- Thin flexible gear of a strain wave reducer. It stands still at its clamped end while its toothed end is bent oval, twice per shaft turn, at up to 5,500 rpm.
- Datum: the clamped end's face toward the cover, z = 0.
- Clamping: a cover with 109.96 mm skirt bore in front, a ring of 86 mm bore behind, with an O-ring in its face toward this part. Twelve M4 bolts on a 102 mm circle at 15° and every 30°, four M3 screws at 0° and every 90°, one 3 mm dowel at 30°.
- Inside: cover web 82 mm across to z = 1.5, boss 50 mm across to z = 17.5.
- Bearing 60 mm across, z = 23.5 to 32.5, pushes the wall out 0.3 mm at two opposite places.
- Around it: a turning ring of 64.5 mm bore, z = 4 to 24, through which this part is fitted; then a rigid gear with 202 internal teeth, tips 62 mm, roots 63 mm, z = 21 to 34, the first 3 mm of it inside the ring. It must gain two teeth per shaft turn.
- Torque: 157 Nm peak. Grease inside; the clamped faces must be tight.
- 1,500 a year.

The wall must bend nearly two billion times and still carry 157 Nm. It is 42CrMo4, forged as a stout hat and tempered to 40 HRC before turning, so heat treatment cannot warp the thin wall.

The tube is 0.35 mm thick on a 60 mm bore: 157,000 / (2π × 30.2² × 0.35) = 78 MPa of shear. A 0.45 mm diaphragm joins it to a 3.3 mm rim and stays 0.7 mm clear of the turning ring. The knee is rounded on both sides, 1.2 and 1.55 mm, so the wall keeps its thickness round the bend.

Two teeth fewer than the rigid gear makes 200. They are hobbed over 8.5 mm, with tips at 62.2 mm, which pass the 64.5 mm bore. The bent tube flares, so the cut deepens by up to 0.1 mm toward the mouth.

The rim is ground to 109.99 mm for a tight skirt. Its front face has an O-ring groove, and its dowel hole is reamed to 2.98 mm to hold the pin.

The part in FreeCAD (millimetres):

```python
"""Flexspline. Z = 0 is the rim's face toward the cover."""

import math
import FreeCAD as App
import Part
from FreeCAD import Vector

EDGE = 0.3  # broken edges
PILOT_UNDER = 0.01  # the steel pilots are ground h5, this much under their round size
M3_CLEAR = 3.4
M4_CLEAR = 4.5
DOWEL_SEAT = 2.98
GLAND_W = 1.5
GLAND_DEEP = 0.75
RIM_ORING = 90
HOUSING_D = 110
OUTER_D = HOUSING_D - PILOT_UNDER  # the flexspline's rim, and the ring clamped behind it
HOUSING_PCD, HOUSING_BOLTS, HOUSING_BOLT_ANGLE = 102, 12, 15
SCREWS = 4  # M3, through the rim
HOUSING_DOWEL_ANGLE = 30
MODULE, PRESSURE_ANGLE = 0.3, 14.5
FLEX_TEETH = 200
FLEX_SHIFT, FLEX_TIP_D = 3.1, 62.2
LEAD_RELIEF, LEAD_RELIEF_L = 0.1, 6.5  # radial, at the mouth, and the length over which it runs out
LONG_AXIS = 90  # of the bent oval, in degrees; there, a tooth stands in a gap of the rigid gear
RIM_T = 3.3
RIM_BORE = 86
RIM_FILLET = 1.2
FLEX_BORE, FLEX_WALL, FLEX_L = 60, 0.35, 33
DIAPHRAGM_T, KNEE_R = 0.45, 1.2
BAND_W, BAND_RAMP, MOUTH_LAND, MOUTH_D, MOUTH_LEAD = 8.5, 1.5, 0.5, 60.8, 0.2

AXIS = Vector(0, 0, 1)


def ring(outside, bore, height):
    return Part.makeCylinder(outside / 2, height).cut(Part.makeCylinder(bore / 2, height))


def section(points, rounds, chamfers):
    """Half a section through the axis from (diameter, z) corners; rounds, chamfers: {square corner's index: size}."""
    corners = [Vector(d / 2, 0, z) for d, z in points]
    ends = []
    for i, corner in enumerate(corners):
        size = rounds.get(i, chamfers.get(i, 0))
        back = (corners[i - 1] - corner).normalize() * size
        ahead = (corners[(i + 1) % len(corners)] - corner).normalize() * size
        ends.append((corner + back, corner + ahead))
    edges = []
    for i, (start, end) in enumerate(ends):
        edges.append(Part.makeLine(ends[i - 1][1], start))
        if i in rounds:
            middle = corners[i] + (start + end - corners[i] * 2) * (1 - math.sqrt(0.5))
            edges.append(Part.Arc(start, middle, end).toShape())
        elif i in chamfers:
            edges.append(Part.makeLine(start, end))
    return Part.Face(Part.Wire(edges))


def circle_of(pcd, count, angle=0):
    """The (x, y) of evenly spaced holes."""
    turns = [math.radians(angle + 360 * k / count) for k in range(count)]
    return [(pcd / 2 * math.cos(t), pcd / 2 * math.sin(t)) for t in turns]


HOUSING_BOLT_XY = circle_of(HOUSING_PCD, HOUSING_BOLTS, HOUSING_BOLT_ANGLE)
HOUSING_SCREW_XY = circle_of(HOUSING_PCD, SCREWS)
HOUSING_DOWEL_XY = circle_of(HOUSING_PCD, 1, HOUSING_DOWEL_ANGLE)


def holes(places, d, z, depth):
    """Plain holes from the level z, toward +Z."""
    return [Part.makeCylinder(d / 2, depth, Vector(x, y, z)) for x, y in places]


def flank(shift, d):
    """Half the angle that a tooth of the flexspline spans at the diameter d."""
    angle = math.radians(PRESSURE_ANGLE)
    there = math.acos(MODULE * FLEX_TEETH * math.cos(angle) / d)
    return (math.pi / 2 + 2 * shift * math.tan(angle)) / FLEX_TEETH + math.tan(angle) - angle - math.tan(there) + there


def flex_gap(z, deeper):
    """The outline at the level z of a gap of the flexspline about +X, with the hob fed in by so much more."""
    shift = FLEX_SHIFT - deeper / MODULE
    root_d, top_d = MODULE * (FLEX_TEETH - 2.5 + 2 * shift), FLEX_TIP_D + MODULE
    side = []
    for d in (root_d, (root_d + top_d) / 2, top_d):
        turn = math.pi / FLEX_TEETH - flank(shift, d)
        side.append(Vector(d / 2 * math.cos(turn), d / 2 * math.sin(turn), z))
    other = [Vector(point.x, -point.y, z) for point in side]
    return Part.Wire([
        Part.Arc(*other).toShape(),
        Part.makeLine(other[-1], side[-1]),
        Part.Arc(*side[::-1]).toShape(),
        Part.makeLine(side[0], other[0]),
    ])


# In the unit its mouth is bent oval by 0.3. It is drawn round, as made, so it lies that far in the flexible bearing on the long axis,
# and its tips reach 0.1 into the circular spline all round in place of 0.4 in two zones
rim_d, tube_d = OUTER_D, FLEX_BORE + 2 * FLEX_WALL
floor, band_end = RIM_T - DIAPHRAGM_T, FLEX_L - MOUTH_LAND
band = band_end - BAND_W
wall = [(rim_d, 0), (rim_d, RIM_T), (tube_d, RIM_T), (tube_d, band - BAND_RAMP), (FLEX_TIP_D, band), (FLEX_TIP_D, band_end),
        (MOUTH_D, FLEX_L), (FLEX_BORE, FLEX_L), (FLEX_BORE, floor), (RIM_BORE, floor), (RIM_BORE, 0)]
gap = Part.makeLoft([flex_gap(z, deeper) for z, deeper in
                     ((band - BAND_RAMP, 0), (FLEX_L - LEAD_RELIEF_L, 0), (FLEX_L, LEAD_RELIEF))], True, True)

profile = section(wall, {2: KNEE_R, 8: KNEE_R + FLEX_WALL, 9: RIM_FILLET},
                  {0: EDGE, 1: EDGE, 10: EDGE, 7: MOUTH_LEAD})
flexspline = profile.revolve(Vector(0, 0, 0), AXIS, 360)
# The seam lies in a gap, so that every tooth's tip is one face
first_gap = LONG_AXIS + 180 / FLEX_TEETH
flexspline.rotate(Vector(0, 0, 0), AXIS, first_gap)
flexspline = flexspline.cut(ring(RIM_ORING + 2 * GLAND_W, RIM_ORING, GLAND_DEEP))
flexspline = flexspline.cut(holes(HOUSING_BOLT_XY, M4_CLEAR, 0, RIM_T)
                            + holes(HOUSING_SCREW_XY, M3_CLEAR, 0, RIM_T)
                            + holes(HOUSING_DOWEL_XY, DOWEL_SEAT, 0, RIM_T))
flexspline = flexspline.cut([gap.rotated(Vector(0, 0, 0), AXIS, first_gap + 360 * k / FLEX_TEETH)
                             for k in range(FLEX_TEETH)])

result = flexspline
Part.show(result)
```
